Top cover of a floating pool robot. Millimetres from centre plane, keels (z 0) and midships, bow −y; mirrored in x.

- Its edge meets a side band along a B-spline on poles 55,−245,145 157,−232,143 215,−192,126 220,−112,106 221,32,111 209,157,121 141,231,141 51,237,143.
- It carries a 2.5 thick solar panel, about 385 × 400.
- It squeezes a 3 mm cord by 0.7 on a groove floor at z 130.5; corners 84,−160 84,−233 161.5,−216 161.5,175.5 38,190 38,137.5.
- Screws from below, seats at z 139: hull 70,−222 71,−175 171,−198 (five, pitch 84) 122,192 56,199 26,149 (and 24,−175, z 130.5); band about 53,−228 193,−178 205,−75 202,64 184,147 49,221.
- Hull pillars reach z 153 at x 86, y −108 −8 52 112, and x 0, y −8 52 112.
- Button board: 76 × 36, centred 0,−137, top face at z 153.6, four screws from below, 36 × 26 apart. Over it sit a silicone button, 23 across, at 0,−137 and four glued light windows, 10 × 2.6, at −27,−137 and 27,−131 27,−137 27,−143 (not mirrored).
- The panel's 2-core lead comes through an 8 mm hole at 0,20 and is potted there; it and the button board's 7-core lead run under the deck to the main board in the hull.
- One hand lifts 4.5 kg at the bow; a thumb reaches a latch at 0,195,130.
- Sun, frost, 1 m immersion. 30,000 yearly.

A large show face in the sun, with bosses and a seal inside, suits injection moulded ASA. The mould parts along the seam with the band.

The panel lies in a recess over a 2.5 mm floor, with 0.8 mm free all round. Over 400 mm, ASA shrinks about 1 mm in 30 K of frost, half of it at each side, so the deck doesn't grip the laminate.

One metre of water presses with 10 kPa. Ribs 6 mm high run across and along under the floor, and eleven short pillars stand on the hull's, so the floor spans from pillar to pillar and from there to the seal. A tongue follows the groove and stops 2.3 mm above its floor, which gives the cord its 0.7 mm squeeze.

The hand slot at the bow and the thumb well at the stern lie outside the seal, so they can be open to the water. The slot's front wall ends in a round lip 4 mm thick and 103 mm long, and the fingers hook under it. The core rises through the slot's floor to form it.

The model, in FreeCAD:

```python
"""Deck."""

import math
import FreeCAD as App
import Part
from FreeCAD import Vector

WALL = 2.5
DRAFT = math.tan(math.radians(0.6))  # on ribs, bosses and bores
SEAM = [(55, -245, 145), (157, -232, 143), (215, -192, 126), (220, -112, 106), (221, 32, 111), (209, 157, 121), (141, 231, 141), (51, 237, 143)]  # between deck and band
CREST = [(52, -212, 171), (139, -206, 172), (193, -180, 169), (202, -107, 168), (197, 31, 167), (183, 158, 166), (132, 206, 165.5), (47, 213, 165.5)]  # top of the rim
PANEL = [(48, -203), (128, -198), (187, -174), (195, -100), (190, 31), (176, 151), (130, 197), (46, 204)]
SEAM_LAP = 2
PANEL_Z = 161.5
PANEL_GAP = 0.8
CEILING, BORDER_Z, POD_Z = PANEL_Z - WALL, 164.5, 163
POD = [(99, -220, 4), (56, -116, 28)]  # corners: x, y, radius
POD_BORDER = 3
GRIP = [(75, -202, 7), (53, -169, 24)]
GRIP_FLOOR = 140.5
HOOK_HALF, HOOK_END, HOOK_LIP, HOOK_R = 52, -188, (-201.6, 153), 2  # the slot's front wall ends in a round lip, and the fingers hook in under it
POCKET = [(29, 157, 24), (32, 225, 4)]
WELL = [(24, 162, 19), (26, 205, 4)]
WELL_FOOT = 133  # open below, so that a thumb reaches the tray's tab
BUTTON_AT, BUTTON_D = (0, -137), 23
LIGHTS = [(-27, -137), (27, -131), (27, -137), (27, -143)]
LIGHT_L, LIGHT_W = 10, 2.6
LEAD_HOLE, LEAD_HOLE_D = (0, 20), 8  # for the panel's lead; the sprue is drilled out here
DECK_RIBS_X = (-125, 125)
RIBS_Y = (-108, -8, 52, 112)
DECK_RIB_H = 6
PILLAR_X, PILLAR_D, PILLAR_BORE, PILLAR_Z = 86, 7, 4.2, CEILING - DECK_RIB_H  # pillars carry the deck's ribs on the hull's, beside the floats' inner walls and in the middle
PILLARS = [*[(s * PILLAR_X, y) for s in (-1, 1) for y in RIBS_Y], *[(0, y) for y in RIBS_Y[1:]]]
ROOF = 128  # underside of the plate that bridges the floats
PLATE_TOP = ROOF + WALL
SEAL_PATH = [(84, -160, 8), (84, -233.4, 8), (161.5, -215.6, 8), (161.5, 175.5, 7), (38, 190, 10), (38, 137.5, 12)]
CORD = 3
SQUEEZE = 0.7
BOSS_Z = 139  # where hull and band meet the deck's bosses
SIDE_SCREW_X, SIDE_SCREW_Y, SIDE_SCREW_PITCH = 171, -198, 84  # a driver passes on either side of a paddle wheel
HULL_SCREWS = [(s * x, y) for s in (1, -1) for x, y in [(70, -222), (71, -175), *[(SIDE_SCREW_X, SIDE_SCREW_Y + k * SIDE_SCREW_PITCH) for k in range(5)], (122, 192), (56, 199), (26, 149)]]
SLOT_SCREWS = [(-24, -175), (24, -175)]  # under the hand slot, so that no span of the gasket is left without a screw
TOWER_STATIONS, TOWER_INSET = (0, 2, 3.2, 4.3, 5.05, 7), 15  # the band's screw towers, counted in poles along the seam
PILOT = {3.5: 2.8, 2.9: 2.3, 2.2: 1.7}  # holes for thread-forming screws
BOARD_T = 1.6
KEYPAD_Z = 152
KEYPAD_HOLES = (36, 26)
MAIN_SOCKETS = {  # on the main board in the hull: ways, x, y, and the turn of the mouth from the bow; the deck's forks use only the ways
    "left motor": (2, -52, 20, -90), "probe": (2, -52, 0, -90), "left sensor": (3, -52, -20, -90),
    "right motor": (2, 52, 20, 90), "collector motor": (2, 52, 0, 90), "right sensor": (3, 52, -20, 90),
    "panel": (2, 44, -30, 0), "charger": (2, 35, 30, 180), "keypad": (7, 26, -30, 0)}
CORE_D = {"left motor": 1.4, "right motor": 1.4, "collector motor": 1.4, "panel": 1.4, "charger": 1.4, "battery": 1.9, "left sensor": 1, "right sensor": 1, "probe": 1, "keypad": 1}
CLIP_T = 1.4
CORE_GAP = 0.05
DECK_CLIPS, DECK_LEAD_Z = [("keypad", 0, -99), ("panel", 70, -92), ("panel", 70, -30)], 150


def both_sides(half):
    """A whole outline from its right half."""
    return [*half, *[(-p[0], *p[1:]) for p in reversed(half)]]


def line(a, b):
    return Part.LineSegment(a, b).toShape()


def arc(a, b, c):
    return Part.Arc(a, b, c).toShape()


def bends(corners, grow=0.0):
    """Start, middle and end of the arc at each of the anticlockwise corners (x, y, radius), grown all round."""
    arcs = []
    for k, (x, y, r) in enumerate(corners):
        here = Vector(x, y, 0)
        come = (here - Vector(*corners[k - 1][:2])).normalize()
        go = (Vector(*corners[(k + 1) % len(corners)][:2]) - here).normalize()
        turn = math.atan2(come.cross(go).z, come.dot(go))
        way = math.copysign(1, turn)
        outs = [Vector(v.y, -v.x, 0) * way for v in (come, (come + go).normalize(), go)]
        centre = here - outs[1] * (r / math.cos(turn / 2))
        arcs.append([centre + out * (r + way * grow) for out in outs])
    return arcs


def rounded(corners, grow=0.0, z=0.0):
    """The wire round anticlockwise corners (x, y, radius), grown all round."""
    arcs = [[p + Vector(0, 0, z) for p in points] for points in bends(corners, grow)]
    edges = []
    for k, points in enumerate(arcs):
        edges += [line(arcs[k - 1][2], points[0]), arc(*points)]
    return Part.Wire(edges)


def drafted(corners, *levels):
    """A prism whose outline has grown by so much at each level (z, grow)."""
    return Part.makeLoft([rounded(corners, grow, z) for z, grow in levels], True, True)


def post(d, root, tip, x=0.0, y=0.0):
    """A round boss or core pin, d across at its tip, with draft toward its root."""
    h = abs(tip - root)
    return Part.makeCone(d / 2 + DRAFT * h, d / 2, h, Vector(x, y, root), Vector(0, 0, tip - root))


def pilot(screw, mouth, floor, x=0.0, y=0.0):
    """The drafted hole for a thread-forming screw; it has its size half way along the screw's grip."""
    return post(PILOT[screw] - DRAFT * max(2 * abs(floor - mouth) - 2.5 * screw, 0), mouth, floor, x, y)


def rib(a, b, t, root, tip):
    """A rib from a to b, t thick at its tip, with draft toward its root."""
    along = (b - a).normalize()
    aside = Vector(-along.y, along.x, 0)
    ends = []
    for z, grow in ((root, DRAFT * abs(tip - root)), (tip, 0)):
        u, v, up = along * grow, aside * (t / 2 + grow), Vector(0, 0, z)
        points = [a - u - v + up, b + u - v + up, b + u + v + up, a - u + v + up]
        ends.append(Part.Wire([line(p, q) for p, q in zip(points, points[1:] + points[:1])]))
    return Part.makeLoft(ends, True, True)


def ring(poles, inset=0.0, rise=0.0, z=None):
    """All poles of a closed curve, moved inward and up. With z the curve is flat."""
    points = [Vector(*p) for p in both_sides(poles)]
    ahead = [points[(k + 1) % len(points)] - points[k - 1] for k in range(len(points))]
    moved = [p + Vector(-a.y, a.x, 0).normalize() * inset + Vector(0, 0, rise) for p, a in zip(points, ahead)]
    return moved if z is None else [Vector(p.x, p.y, z) for p in moved]


def spans(poles):
    """The cubic Bezier arcs of the closed B-spline on these poles."""
    fours = [[poles[(k + i) % len(poles)] for i in (-1, 0, 1, 2)] for k in range(len(poles))]
    return [[(a + b * 4 + c) / 6, (b * 2 + c) / 3, (b + c * 2) / 3, (b + c * 4 + d) / 6] for a, b, c, d in fours]


def bezier(poles):
    curve = Part.BezierCurve()
    curve.setPoles(poles)
    return curve.toShape()


def patch(rows):
    """The Bezier face on rows of poles."""
    surface = Part.BezierSurface()
    surface.increase(len(rows) - 1, len(rows[0]) - 1)
    for i, row in enumerate(rows, 1):
        for j, pole in enumerate(row, 1):
            surface.setPole(i, j, pole)
    return surface.toShape()


def plan(poles):
    return Part.Face(Part.Wire([bezier(span) for span in spans(poles)]))


def skin(*strips):
    """The solid inside strips that follow each other. A strip of two rings is ruled, one of four is a cubic; open ends are flat and are capped."""
    faces = [patch(rows) for strip in strips for rows in zip(*map(spans, strip))]
    caps = [] if strips[0][0] is strips[-1][-1] else [plan(strips[0][0]), plan(strips[-1][-1])]
    shell = Part.makeCompound(faces + caps)
    shell.sewShape()
    return Part.makeSolid(shell)


def steps(*rings):
    """Ruled strips from ring to ring."""
    return list(zip(rings, rings[1:]))


def blend(a, b, across, up):
    return [Vector(p.x + (q.x - p.x) * across, p.y + (q.y - p.y) * across, p.z + (q.z - p.z) * up) for p, q in zip(a, b)]


def deck_wall(depth, rise=0.0):
    """The deck's bulging side from seam to crest, at a share of the wall's thickness under its outer face."""
    level = lambda inset, drop, across, up: blend(ring(SEAM, depth * inset, -depth * drop), ring(CREST, depth * inset, -depth * drop), across, up)
    return [ring(SEAM, depth * 2.8, rise), level(2.8, 0.8, 0.15, 0.55), level(1.7, WALL, 0.6, 1), ring(CREST, 0, -depth * WALL)]


def towers():
    """The middle of each of the band's screw towers."""
    out, seam = [], spans(ring(SEAM))
    for station in TOWER_STATIONS:
        edge = bezier(seam[int(station)])
        u = edge.getParameterByLength(station % 1 * edge.Length)
        at, way = edge.valueAt(u), edge.tangentAt(u)
        middle = at + Vector(-way.y, way.x, 0).normalize() * TOWER_INSET
        out += [(s * middle.x, middle.y) for s in (1, -1)]
    return out


def panel_outline(grow):
    """The panel's face, grown all round, with round tips beside the pod and the pocket."""
    poles = ring(PANEL, -grow)
    side = Part.BSplineCurve()
    side.buildFromPoles(poles[-4:] + poles[:-4], True, 3)  # starts on the left, so that the right side is in one piece
    r = 8 + grow
    pod = bends(both_sides(POD), -grow)[1]
    pocket = bends(both_sides(POCKET), -grow)[0][::-1]
    half, across, ends = [], [], []
    for bend, root, mouth in ((pod, POD[1], POD[0]), (pocket, POCKET[0], POCKET[1])):
        along = (Vector(*mouth[:2]) - Vector(*root[:2])).normalize()
        out = Vector(abs(along.y), -along.x * math.copysign(1, along.y), 0)
        # the tip's centre runs beside the straight edge until it is r from the curve
        centre = bend[0] + out * r
        for _ in range(30):
            centre = centre + along * ((side.value(side.parameter(centre)) - centre).Length - r)
        u = side.parameter(centre)
        foot, touch = side.value(u), centre - out * r
        middle = centre + (foot + touch - centre * 2).normalize() * r
        half += [arc(foot, middle, touch), line(touch, bend[0]), arc(*bend)]
        across.append(line(bend[2], Vector(-bend[2].x, bend[2].y, 0)))
        ends.append(u)
    half.append(side.toShape(*ends))
    edges = half + [e.mirror(Vector(0, 0, 0), Vector(1, 0, 0)) for e in half] + across
    return Part.Face(Part.Wire(Part.sortEdges(edges)[0]))


def panel_recess():
    outline = panel_outline(PANEL_GAP / 2).translated(Vector(0, 0, PANEL_Z))
    return outline.extrude(Vector(0, 0, BORDER_Z - PANEL_Z + 0.01))


def seal_strip(*levels):
    """A wall along the seal's path, with its half width at each level (z, half)."""
    path = both_sides(SEAL_PATH)
    return drafted(path, *levels).cut(drafted(path, *[(z, -half) for z, half in levels]))


KEYPAD_SCREWS = [(BUTTON_AT[0] + i * KEYPAD_HOLES[0] / 2, BUTTON_AT[1] + j * KEYPAD_HOLES[1] / 2) for i in (-1, 1) for j in (-1, 1)]


def clip(name, ways, at, along, root, tip):
    """A tapered fork, into which a lead is wedged."""
    aside = Vector(-along.y, along.x, 0) * ((ways * (CORE_D[name] + CORE_GAP) + CORE_GAP + CLIP_T) / 2)
    return [rib(at - along * 3 + aside * j, at + along * 3 + aside * j, CLIP_T, root, tip) for j in (-1, 1)]


def hook_room():
    """Where the hand slot's front wall and floor are left out; the core rises through it to form the lip."""
    corners = both_sides([(HOOK_HALF, HOOK_LIP[0] - 8, 2), (HOOK_HALF, HOOK_END, 2)])
    return drafted(corners, (PLATE_TOP, 1.4), (HOOK_LIP[1], 0))


def grip_body(grow):
    floor = GRIP_FLOOR - grow
    levels = [(floor, grow - 4.2), (floor + 0.8, grow - 2.5), (floor + 2.8, grow - 1.5), (POD_Z - 1.8, grow)]
    return drafted(both_sides(GRIP), *levels, *([(POD_Z - 1.5, grow + 0.02)] if grow else [(POD_Z - 0.5, 0.5), (POD_Z + 0.2, 1.6), (BORDER_Z + 3, 1.8)]))


def well_body(grow):
    levels = [(WELL_FOOT - (grow < WALL), grow - 1), (PANEL_Z - 0.3, grow)]
    return drafted(both_sides(WELL), *levels, *([] if grow else [(BORDER_Z - 1.8, 0.1), (BORDER_Z - 0.5, 0.6), (BORDER_Z + 0.2, 1.6), (BORDER_Z + 3, 2)]))


def deck_middle(*below):
    """All that lies under the middle of the deck's wall; below: the rings that close it from the seam down."""
    wall = deck_wall(0.5, 0.3)
    return skin(*steps(*reversed(below), wall[0]), wall, *steps(wall[-1], ring(PANEL, -1.9, z=PANEL_Z - 0.6)))


def light(x, y, z, h):
    """The slot for a light."""
    r = (LIGHT_W + 0.1) / 2
    a = (LIGHT_L + 0.1) / 2 - r
    edges = [
        line(Vector(x - a, y - r, z), Vector(x + a, y - r, z)),
        arc(Vector(x + a, y - r, z), Vector(x + a + r, y, z), Vector(x + a, y + r, z)),
        line(Vector(x + a, y + r, z), Vector(x - a, y + r, z)),
        arc(Vector(x - a, y + r, z), Vector(x - a - r, y, z), Vector(x - a, y - r, z))]
    return Part.Face(Part.Wire(edges)).extrude(Vector(0, 0, h))


def make_deck():
    outer, inner = deck_wall(0), deck_wall(1)
    border, foot = ring(PANEL, -2.4, z=BORDER_Z), ring(PANEL, -2.9, z=CEILING)
    flank = [border, blend(border, outer[-1], 0.25, 0.45), blend(border, outer[-1], 0.5, 1), outer[-1]]
    lip = steps(outer[0], ring(SEAM, 1.55), ring(SEAM, 1.6, -SEAM_LAP), ring(SEAM, 2.7, -SEAM_LAP), inner[0])
    bosses = [*HULL_SCREWS, *towers()]
    top, tongue = BORDER_Z + 10, PLATE_TOP + CORD - SQUEEZE
    inside = seal_strip((tongue, 1), (tongue + 0.5, 1.3), (top, 1.3 + DRAFT * (top - tongue)))
    inside = inside.multiFuse([post(7, top, BOSS_Z, *at) for at in bosses])
    inside = inside.cut([pilot(3.5, BOSS_Z, top, *at) for at in bosses])
    inside = inside.common(deck_middle(ring(SEAM, 1.4, z=60)))

    deck = skin(flank, outer[::-1], *lip, inner, *steps(inner[-1], foot))
    deck = deck.cut(panel_recess())
    # pod: a sunk face inside a border, cored from below
    pod = both_sides([(92.1, -203.2, 5), POD[1]])
    deck = deck.cut(drafted(pod, (POD_Z, -POD_BORDER - 1), (BORDER_Z + 0.1, -POD_BORDER)))
    deck = deck.cut(drafted(pod, (CEILING - 1, -POD_BORDER), (POD_Z - WALL, -POD_BORDER - 0.2)))
    deck = deck.fuse(inside)
    # hand slot and thumb well
    deck = deck.multiFuse([grip_body(WALL), well_body(WALL)])
    deck = deck.cut([grip_body(0), well_body(0)])
    deck = deck.multiFuse([post(6.2, GRIP_FLOOR - 1, PLATE_TOP, *at) for at in SLOT_SCREWS])
    deck = deck.cut([pilot(2.9, PLATE_TOP, GRIP_FLOOR - 1.9, *at) for at in SLOT_SCREWS])
    deck = deck.cut(hook_room())
    half = HOOK_HALF - 0.5
    deck = deck.fuse(Part.makeCylinder(HOOK_R, 2 * half, Vector(-half, *HOOK_LIP), Vector(1, 0, 0)))
    # ribs and pillars under the panel, forks for the leads and bosses for the keypad
    side = SEAL_PATH[2][0]
    deck = deck.multiFuse([rib(Vector(-side, y, 0), Vector(side, y, 0), 1.3, CEILING + 1, CEILING - DECK_RIB_H) for y in RIBS_Y])
    deck = deck.multiFuse([rib(Vector(x, -190, 0), Vector(x, 179.5, 0), 1.3, CEILING + 1, CEILING - DECK_RIB_H) for x in DECK_RIBS_X])
    deck = deck.multiFuse([post(PILLAR_D, CEILING + 1, PILLAR_Z, *at) for at in PILLARS])
    deck = deck.cut([post(PILLAR_BORE, PILLAR_Z, CEILING, *at) for at in PILLARS])
    deck = deck.multiFuse([prong for name, x, y in DECK_CLIPS for prong in clip(name, MAIN_SOCKETS[name][0], Vector(x, y, 0), Vector(0, 1, 0), CEILING + 1, DECK_LEAD_Z - 3)])
    deck = deck.multiFuse([post(4.8, POD_Z - 1, KEYPAD_Z + BOARD_T, *at) for at in KEYPAD_SCREWS])
    deck = deck.cut([pilot(2.2, KEYPAD_Z + BOARD_T, POD_Z - WALL, *at) for at in KEYPAD_SCREWS])
    # button, lights and the panel's lead
    deck = deck.cut([
        Part.makeCylinder(BUTTON_D / 2 + 0.2, 8, Vector(*BUTTON_AT, CEILING - 1)),
        *[light(x, y, CEILING - 1, 8) for x, y in LIGHTS],
        Part.makeCylinder(LEAD_HOLE_D / 2, 8, Vector(*LEAD_HOLE, CEILING - 1))])
    return deck.removeSplitter()


result = make_deck()
Part.show(result)
```
